A robot servo's circuit board sits in still air under a cover, and its power transistors need a path for their heat into the brake body below. Datum: the servo's axis on the brake's rear face.
- Brake: steel, flat, 66 mm across; no threads are free.
- Board: underside 11 mm above the brake, transistors on the side around 0°. A soft pad, 5 mm thick and 5 W/mK, goes under them and should be squeezed by 0.5 mm.
- A hub 42 mm across turns in the middle.
- Hexagon standoffs, 5 mm across flats, stand on a 58 mm circle at 60° and −60°. An M3 brake screw on the same circle at −30°, its head 5.5 mm across, must stay reachable.
- Motor leads, 1.8 mm thick, rise 32 mm out at 0°.
- The board works at 11.5 A steadily.
- 200 a year.

The height follows from the gap: 11 mm less a pad squeezed to 4.5 mm leaves 6.5 mm. Aluminium fills that far better than more pad would, so I mill the block from 8 mm 6061 plate, faced down to 6.5 mm in the same setting as the outline. It is held by heat-conducting glue, since the brake offers no threads.

In plan it is part of a ring on the transistors' side. It starts 1 mm outside the turning hub and ends 0.5 mm inside the brake's edge. A flat 30.2 mm from the axis keeps it 0.9 mm clear of the leads.

Three notches, 6.2 mm wide, open outward. Two fit round the standoffs with 0.6 mm at each flat, which places the block while the glue sets. The third bares the brake's screw. Beyond the standoffs the ends run on 4 mm, so those notches have metal on both sides.

With one outline and one thickness it needs no second setting, and tumbling takes off the burrs.

The part in build123d (millimetres):

```python
"""Heat block 88. Bonded to the brake with heat-conducting glue, it leads the drive board's heat into the housing."""

import math
from dataclasses import dataclass
from build123d import *

RATIO, EFFICIENCY = 100, 0.72  # of the gears
PILOT_L = 1.5
RUN_GAP, SEAM_GAP = 0.5, 0.2
SPIGOT_L, SHIELD_T = 6, 3
TUBE_COLLAR = 1
WAVE_L, LIP = 0.5, 1  # wave spring as fitted, and the lip that locates the rear bearing
POCKET_WALL = 2  # round the rear bearing, where the winding reaches into the bulkhead
POST_ANGLE, BRAKE_SCREW_ANGLE = 60, 90
HUB_NECK = 5
ENCODER_TOP = 8.5
ENCODER_T = 1.5
READ_HEAD = (4, 5, 2)
BOARD_T = 1.6
BLOCK_T, BLOCK_GAP, BLOCK_PLAY, BLOCK_END = 6.5, 1, 0.6, 4  # a heat block, its room round hub and standoffs, its ends beyond these
PAIR_D = 0.8


@dataclass
class Bearing:
    """A thin-section ball bearing, sealed on both sides (2RS)."""

    name: str
    bore: float
    d: float
    w: float


B6705 = Bearing("6705", 25, 32, 4)
B6805 = Bearing("6805", 25, 37, 7)


@dataclass
class Core:
    """What lies round the axis of a servo. The two smaller servos share one core."""

    name: str
    tube_bore: float
    front: Bearing  # floats on the wave spring
    rear: Bearing  # locates the rotor both ways
    steady: Bearing  # carries the cable tube at its encoder ring
    rotor_bore: float
    brake_hub: float
    rings: tuple  # bore and outside of the output's and of the motor's encoder ring

    def __post_init__(self):
        self.tube_d = self.tube_bore + 2
        self.shaft_bore = self.tube_d + 1
        self.cup_bore = self.shaft_bore - 0.2
        self.hub_pilot = self.tube_d + 5
        self.shaft_d = self.rear.bore
        self.brake_seat = self.shaft_d - 0.2
        self.end_d = self.shaft_d - 1  # both shaft ends
        self.flats = self.end_d + 0.1


LARGE_CORE = Core("large", 17, B6805, B6805, B6705, rotor_bore=28, brake_hub=28.6, rings=((25, 31.5), (34, 42)))


@dataclass
class Connector:
    """A keyed board header and its plug: their size together, and where along y the wires enter."""

    name: str
    what: str
    size: tuple
    wires: tuple = (0,)
    header: tuple = ()  # its height and wall, where the plug is a piece of its own
    angled: bool = False  # the wires leave toward +x
    pegs: bool = False  # a thick pin goes through the board under each wire


XT30 = Connector("Power", "XT30, 2 poles, 500 V 15 A, peak 30 A, 16 to 18 AWG", (5.2, 10.2, 18), (-2.5, 2.5), header=(10.7, 0.6), pegs=True)
DF13 = Connector("Signal", "DF13, 3 poles, 150 V 1 A, 26 to 30 AWG", (3.4, 5.4, 5.3), (-1.2, 0.6), header=(3.6, 0.5))
MR30 = Connector("Motor connector large", "MR30 header with its plug, 3 poles, 500 V 15 A, peak 30 A", (5.2, 12.2, 17), (-3.5, 0, 3.5), pegs=True)
SUR = Connector("Thermistor connector", "SUR header with its plug, 2 poles, 0.5 A", (2, 3.8, 3.9))
PICOBLADE = Connector("Brake connector", "PicoBlade header with its plug, 2 poles, 125 V 1 A", (3.2, 4.3, 5.7))


@dataclass
class Socket:
    """A connector at its place on a board."""

    kind: Connector
    x: float
    y: float = 0
    turn: float = 0

    def __post_init__(self):
        depth, _, height = self.kind.size
        self.place = Pos(self.x, self.y) * Rot(0, 0, self.turn)
        self.ends = [(self.place * (Pos(depth / 2, y, height / 2) if self.kind.angled else Pos(0, y, height))).position for y in self.kind.wires]


def brake_socket(r, angle):
    return Socket(PICOBLADE, r * math.cos(math.radians(angle)), r * math.sin(math.radians(angle)), angle)


@dataclass
class DriveBoard:
    name: str
    d: float
    notch: float  # from the axis to the notch for the motor's leads
    head_angles: tuple  # output and motor encoder
    bus_amps: float  # peak, for this axis and all beyond it
    ports: tuple  # two like sets of bus sockets, in parallel: 0 V, 48 V, signals
    motor: Socket
    thermistor: Socket
    brake: Socket

    def __post_init__(self):
        self.sockets = [self.motor, self.thermistor, self.brake, *self.ports[0], *self.ports[1]]
        self.leads = [*self.motor.ends, *self.thermistor.ends]
        self.brake_lead_r = self.d / 2 - PAIR_D


LARGE_BOARD = DriveBoard(
    "large", 66, 30.5, (195, 210), bus_amps=21,
    ports=([Socket(XT30, -2, 12.7, 90), Socket(DF13, -14, 11)], [Socket(XT30, -6, -20, 270), Socket(DF13, 4.5, -20.5, 90)]),
    motor=Socket(MR30, 20.5, 1.5), thermistor=Socket(SUR, 27, 7.5, 270), brake=brake_socket(26, 130))


@dataclass
class Servo:
    """One size of servo. Its z runs from the output face to the rear face."""

    d: float
    length: float
    core: Core
    board: DriveBoard
    bore: float  # the face at both ends: pilot, screw circle, screws
    circle: float
    screws: int
    screw: float
    flange_t: float
    gear: int  # strain wave set and output bearing
    gear_d: float
    stack_circle: float
    stack_screws: int
    seal: tuple  # bore, outside, width
    hub_circle: float
    hub_holes: int
    race_d: float
    race_w: float
    cup_d: float
    cup_l: float
    cup_room: float
    spline_w: float
    boss_t: float
    boss_circle: float
    boss_screws: int
    boss_screw: float
    oring: tuple  # bore, cord
    stator_d: float  # motor and its leads
    stator_bore: float
    stack_l: float
    winding: float
    phase_d: float
    lead_r: float
    lead_slot: tuple  # from the axis, length, width: it passes the motor's plug
    brake_d: float  # brake and standoffs
    brake_l: float
    post_circle: float
    post_screw: float
    post_flats: float
    screw_l: tuple  # stack, flexspline, output flange, brake, board
    motor_nm: tuple  # rated, peak, brake
    coil: tuple  # N m for each ampere of crest current; a phase's ohms and millihenries
    gear_nm: tuple  # the gear's limits: average torque, repeated peak
    grams: tuple  # stator, rotor, brake
    slots: int = 12
    magnets: int = 14
    pocket_l: float = 0  # how far the winding reaches into the bulkhead
    pad_angles: tuple = (0,)  # of the thermal pads under the board

    def __post_init__(self):
        c = self.core
        self.hub_d, self.cord_room = self.seal[0], 0.8 * self.oring[1]
        self.groove_d = self.oring[0] + 2 * self.oring[1]
        self.z_gear = self.flange_t + RUN_GAP
        self.z_collar = self.z_gear + PILOT_L + SEAM_GAP + TUBE_COLLAR
        self.z_race = self.z_gear + self.seal[2]
        self.z_cup = self.z_race + self.race_w + RUN_GAP
        self.z_shield = self.z_cup + self.cup_l
        self.z_spline = self.z_shield - self.spline_w
        self.z_seam = self.z_spline - SPIGOT_L
        self.z_motor = self.z_shield + SHIELD_T
        self.z_wave = self.z_shield + SHIELD_T / 2
        self.z_front = self.z_wave + WAVE_L
        self.z_stack = max(self.z_front + c.front.w, self.z_motor + self.winding) + RUN_GAP
        self.z_stack_end = self.z_stack + self.stack_l
        self.z_pocket = self.z_stack_end + self.winding + RUN_GAP
        self.z_bulkhead = self.z_pocket - self.pocket_l
        self.z_rear = self.z_bulkhead + LIP
        self.z_brake = self.z_rear + c.rear.w
        self.z_encoder = self.z_brake + self.brake_l
        self.z_neck = self.z_encoder - HUB_NECK
        self.z_top = self.z_encoder + ENCODER_TOP
        self.z_rings = self.z_top - ENCODER_T
        self.z_steady = self.z_rings - LIP - c.steady.w
        self.z_tail = self.z_steady - RUN_GAP
        self.z_board = self.z_top + RUN_GAP + READ_HEAD[2]
        self.z_plugs = self.z_board + BOARD_T
        self.post_l = self.z_board - self.z_encoder
        self.web_t = self.z_brake - self.z_pocket
        self.pocket_bore, self.winding_room = c.rear.d + 2 * POCKET_WALL, self.stator_d - 1
        self.boss_d = self.boss_circle + 2 * self.boss_screw + 0.5
        self.disc_d = self.post_circle - self.post_screw - 2
        self.lead_pitch = self.phase_d + 0.3
        self.torque = [min(round(motor * RATIO * EFFICIENCY), gear) for motor, gear in zip(self.motor_nm, self.gear_nm)]
        self.phase_amps = round(self.torque[1] / (RATIO * EFFICIENCY) / self.coil[0], 1)  # the board's current limit, which guards the gear


BIG = Servo(88, 120, LARGE_CORE, LARGE_BOARD, bore=70, circle=79, screws=10, screw=4, flange_t=8,
            gear=25, gear_d=85, stack_circle=75, stack_screws=16, seal=(55, 63, 5), hub_circle=47, hub_holes=16, race_d=58, race_w=10,
            cup_d=63.5, cup_l=34, cup_room=66, spline_w=10, boss_t=4, boss_circle=32, boss_screws=8, boss_screw=5, oring=(67, 1),
            stator_d=68, stator_bore=44, stack_l=22, winding=5, phase_d=1.8, lead_r=32, lead_slot=(28.5, 22, 10),
            brake_d=66, brake_l=17, post_circle=58, post_screw=3, post_flats=5, screw_l=(55, 12, 12, 20, 6),
            motor_nm=(1.5, 4.7, 2), coil=(0.13, 0.18, 0.35), gear_nm=(140, 204), grams=(300, 135, 275))


def at_angles(circle, *angles):
    return [(circle / 2 * math.cos(math.radians(a)), circle / 2 * math.sin(math.radians(a))) for a in angles]


def around(circle, count, start=0):
    return at_angles(circle, *(start + 360 * k / count for k in range(count)))


def post_spots(s):
    return around(s.post_circle, 3, POST_ANGLE)


def ring_part(s, gap, reach):
    """Under the board's bridges, at that gap from the encoder hub and reaching so far past two standoffs. Its flat passes the motor's leads."""
    x_ends, x_flat = post_spots(s)[0][0] - reach, s.lead_r - s.phase_d
    with BuildSketch() as outline:
        Circle(s.brake_d / 2 - RUN_GAP)
        Circle(s.core.rings[1][1] / 2 + gap, mode=Mode.SUBTRACT)
        with Locations((x_ends, 0)):
            Rectangle(x_flat - x_ends, s.d, align=(Align.MIN, Align.CENTER), mode=Mode.INTERSECT)
    return outline.sketch


def heat_block_outline(s):
    """Two standoffs locate it by their notches; a third notch bares the brake's screw."""
    notch = s.post_flats + 2 * BLOCK_PLAY
    blank = ring_part(s, BLOCK_GAP, notch / 2 + BLOCK_END)
    with BuildSketch() as outline:
        add(blank)
        with Locations(*(Rot(0, 0, angle) for angle in (POST_ANGLE, -POST_ANGLE, BRAKE_SCREW_ANGLE - 120))), Locations(((s.post_circle + notch) / 2, 0)):
            SlotCenterToCenter(notch, notch, mode=Mode.SUBTRACT)
    return outline.sketch


s = BIG

with BuildPart() as block:
    extrude(heat_block_outline(s), BLOCK_T)

result = block.part
```
